- Front of a bench autosampler: it frames a carousel bay, a syringe bay at the right and the keys.
- In mm: x from mid-plane, y rearward, z above bench.
- Carousel cover: 294 across, axis x -20, y -68, z 92 to 178; lifted 50, then drawn forward.
- Tray ledge: ring 297.8 across, z 80 to 90.5.
- Needle drive: enters 34° right of rearward, to radius 89; 47 wide to z 154, 16 and a tube above.
- Key plate with foil: x -166 to 177, 57 to 72 high, 2 thick, front leaning back 7° through y -178.5, z 309.7.
- Sensor board, 40 x 16, behind the bay at x -37, z 99.
- Screw points: base x -115/75, y -193, z 38; deck x ±110, y -115, z 351; left panel y -82, z 110/250; syringe panel x 146, y -92, z 198.
- Wiped with ethanol. 800 a year; all housing tools: 30,000 euros.

A round bay, an open side bay and a leaning key panel in one piece give undercuts on several sides. Steel injection tools for that don't fit 30,000 euros. I cast it in polyurethane, in a mould that opens front to back with slides on the other four sides, and paint it. Three places lock in such a mould and need loose pieces that come out with the casting: the two deck bosses, which hang 5 mm into the hollow behind the keys; the front of the ledge's bore, which reaches 9 mm over the apron's wall; and the lower edge of the key pocket, which leans 7° against the pull. Casting also allows 14 mm screw bosses beside 4 mm walls.

The bay's radius is 150 mm, 3 mm more than the cover's. Its ceiling is arched, from 260 mm at the highest down to 249 mm at the right, and stays at least 29 mm above the lifted cover. The floor has a through bore of 298 mm for the ledge. Its edge stands 2 mm above the cover's foot and keeps the cover in place.

The needle's opening runs on as a 38 mm slot in the ceiling, so that the tube on the needle can follow it inward.

The key plate lies on a 2.5 mm ledge in a pocket 4.5 mm deep. The foil is then 2.5 mm below the surround, where a cloth doesn't catch its edge. The wall is about 7.5 mm there, which leaves 3 mm behind the pocket.

CAD program (CadQuery, mm):

```python
"""Bezel."""

from math import cos, radians, sin, tan
import cadquery as cq

HALF, BACK, FRONT, SEAM = 183, 225, -190, -92
RIM = 38
SKIRT = 322
DECK = 351
TOP = 360
WALL = 4
SHEET = 1.52
REAR = 220.5
SIDE = HALF - SHEET
EAR = 196
LEAN = 7
APRON_SCREWS = [(-115, -193), (75, -193)]
BROW_SCREWS = [(-110, -115), (110, -115)]
SIDE_SCREWS = [(y, z) for y in (SEAM + 10, REAR - 10) for z in (110, 250)]
LUG = (146, 198)
RECESS = 3
CENTRE, BAY_R, SILL, CEILING = (-20, -68), 150, 94, 260
BAY_UNDER = 80
RECESS_R = 149
FUNNEL_Z = 76
BAY_RIGHT = CENTRE[0] + BAY_R + WALL
COVER_Z = 92
SLOT_FROM = 74
COVER_MAGNET = (144, 12)
SENSOR_SIZE, SENSOR_HOLES, HALL = (40, 16), [(8, 0), (-3, 0)], (17, -5)
RAY_ANGLE = 34


def block(xs, ys, zs):
    return cq.Workplane(origin=(xs[0], ys[0], zs[0])).box(xs[1] - xs[0], ys[1] - ys[0], zs[1] - zs[0], centered=False)


def boss(d, z0, z1, at, on="XY"):
    return cq.Workplane(on).workplane(offset=z0).pushPoints(at).circle(d / 2).extrude(z1 - z0)


def arched(on, z, arc, *corners):
    """An arc through three points, closed by straight sides."""
    path = cq.Workplane(on).workplane(offset=z).moveTo(*arc[0]).threePointArc(arc[1], arc[2])
    for corner in corners:
        path = path.lineTo(*corner)
    return path.close()


RAY = cq.Plane((*CENTRE, 0), (cos(radians(RAY_ANGLE)), -sin(radians(RAY_ANGLE)), 0), (0, 0, 1))
NEEDLE = cq.Plane(RAY.origin, RAY.xDir, RAY.yDir * -1)
FACE = cq.Plane((0, -181, 310), (1, 0, 0), (0, -cos(radians(LEAN)), sin(radians(LEAN))))
COVER_SENSOR = cq.Plane((CENTRE[0] - HALL[0], CENTRE[1] + BAY_R + 7, COVER_Z + COVER_MAGNET[1] + HALL[1]), (1, 0, 0), (0, 1, 0))
BOW = [(-HALF, FRONT), (-25, -213), (BAY_RIGHT, FRONT + 4)]


def key_window(z):
    return arched(FACE, z, [(-166, -26.5), (0, -29), (177, -42)], (177, 31), (-166, 31))


def bay_plan(z, r, front):
    x, y = CENTRE
    return arched("XY", z, [(x + r, y), (x, y + r), (x - r, y)], (x - r, front), (x + r, front))


def mouth(z0, z1):
    return arched(
        "XZ", z0,
        [(CENTRE[0] - BAY_R, CEILING - 1), (0, CEILING - 2), (EAR, 242)],
        (EAR, RIM), (BAY_RIGHT, RIM), (BAY_RIGHT, SILL), (CENTRE[0] - BAY_R, SILL),
    ).extrude(z1 - z0)


brow = -181 + (TOP - 310) * tan(radians(LEAN))
knee = 310 + (FRONT + 181) / tan(radians(LEAN))
sill = [(-HALF, FRONT), (-25, -225), (BAY_RIGHT, FRONT)]

bezel = (
    cq.Workplane("YZ")
    .workplane(offset=-HALF)
    .polyline([(FRONT, RIM), (SEAM, RIM), (SEAM, TOP), (brow, TOP), (FRONT, knee)])
    .close()
    .extrude(HALF + EAR)
    .faces(">Z")
    .edges("<Y")
    .fillet(3)
    .cut(block((HALF, EAR), (brow + 20, SEAM), (RIM, TOP)))
    .edges("|Y and >Z and <X")
    .fillet(2.5)
    .cut(block((-HALF, EAR), (FRONT, -175), (RIM, SILL)))
)

# bowed apron
apron = cq.Solid.makeLoft(
    [arched("XY", z, arc, (BAY_RIGHT, -175), (-HALF, -175)).val() for arc, z in ((BOW, RIM), (sill, SILL))]
)
apron_hollow = arched(
    "XY", RIM,
    [(WALL - HALF, -184), (-25, -208), (BAY_RIGHT - WALL, -182)],
    (BAY_RIGHT - WALL, SEAM), (WALL - HALF, SEAM),
).extrude(BAY_UNDER - RIM)
bezel = (
    bezel.union(cq.Workplane(obj=apron))
    .cut(apron_hollow)
    .union(boss(14, RIM, BAY_UNDER, APRON_SCREWS))
    .cut(boss(2.8, RIM, RIM + 12, APRON_SCREWS))
)

brow_hollow = (
    cq.Workplane("YZ")
    .workplane(offset=WALL - HALF)
    .polyline([(FRONT + 11, CEILING + WALL), (SEAM, CEILING + WALL), (SEAM, TOP - WALL), (brow + 7, TOP - WALL)])
    .close()
    .extrude(2 * (HALF - WALL))
)
bezel = bezel.cut(brow_hollow).union(bay_plan(BAY_UNDER, BAY_R + WALL, SEAM).extrude(CEILING + WALL - BAY_UNDER))

# pad for the cover's sensor
bezel = bezel.union(cq.Workplane(COVER_SENSOR).workplane(offset=-8).rect(*SENSOR_SIZE).extrude(8))
bezel = bezel.cut(boss(2.3, -5.5, 0, SENSOR_HOLES, COVER_SENSOR))

bezel = bezel.cut(mouth(-SEAM, 230).cut(block((BAY_RIGHT - WALL, BAY_RIGHT), (-230, SEAM), (0, TOP))))

# carousel bay
bay = bay_plan(SILL, BAY_R, FRONT + 11).extrude(CEILING - SILL).intersect(mouth(-BACK, 230))
bezel = (
    bezel.cut(bay)
    .cut(block((BAY_RIGHT, EAR), (brow + 20, SEAM), (RIM, SKIRT)))
    .cut(block((BAY_RIGHT, HALF - WALL), (FRONT + 11, SEAM), (RIM, CEILING + WALL)))
    .cut(key_window(-RECESS - SHEET).extrude(RECESS + SHEET + 1))
    .cut(key_window(-12).offset2D(-2.5).extrude(12))
    .cut(boss(2 * RECESS_R, FUNNEL_Z + 1, SILL, [CENTRE]))
)

# the needle's way in
needle = (
    cq.Workplane(NEEDLE)
    .workplane(offset=-170)
    .polyline([(-26, RIM), (26, RIM), (26, 158), (19, 166), (19, SKIRT), (-19, SKIRT), (-19, 166), (-26, 158)])
    .close()
    .extrude(170.5 - BAY_R)
)
notch = cq.Workplane(RAY).workplane(offset=BAY_UNDER).center(0, BAY_R - 2).rect(52, 10).extrude(158 - BAY_UNDER)
slot = (
    cq.Workplane(RAY)
    .workplane(offset=SILL)
    .center(0, SLOT_FROM + 43)
    .rect(38, 90)
    .extrude(CEILING + WALL - SILL)
    .edges("|Z")
    .fillet(6)
)
bezel = bezel.cut(needle).cut(notch).cut(slot)

bezel = (
    bezel.union(boss(14, DECK, TOP - WALL, BROW_SCREWS))
    .copyWorkplane(cq.Workplane("XY", origin=(0, 0, TOP)))
    .pushPoints(BROW_SCREWS)
    .cskHole(2 * 1.7, 2 * 3.36, 90, TOP - DECK)
)

for y, z in SIDE_SCREWS[:2]:  # pads behind the left panel
    bezel = bezel.union(block((-SIDE, CENTRE[0] - BAY_R - 1), (SEAM, y + 7), (z - 7, z + 7)))
bezel = (
    bezel.cut(boss(2.3, -SIDE, 9.5 - SIDE, SIDE_SCREWS[:2], "YZ"))
    .union(block((BAY_RIGHT, LUG[0] + 6), (SEAM + SHEET, SEAM + 11), (LUG[1] - 6, LUG[1] + 6)))
    .cut(boss(2.3, -SEAM - 11, -SEAM, [LUG], "XZ"))
)

result = bezel
```
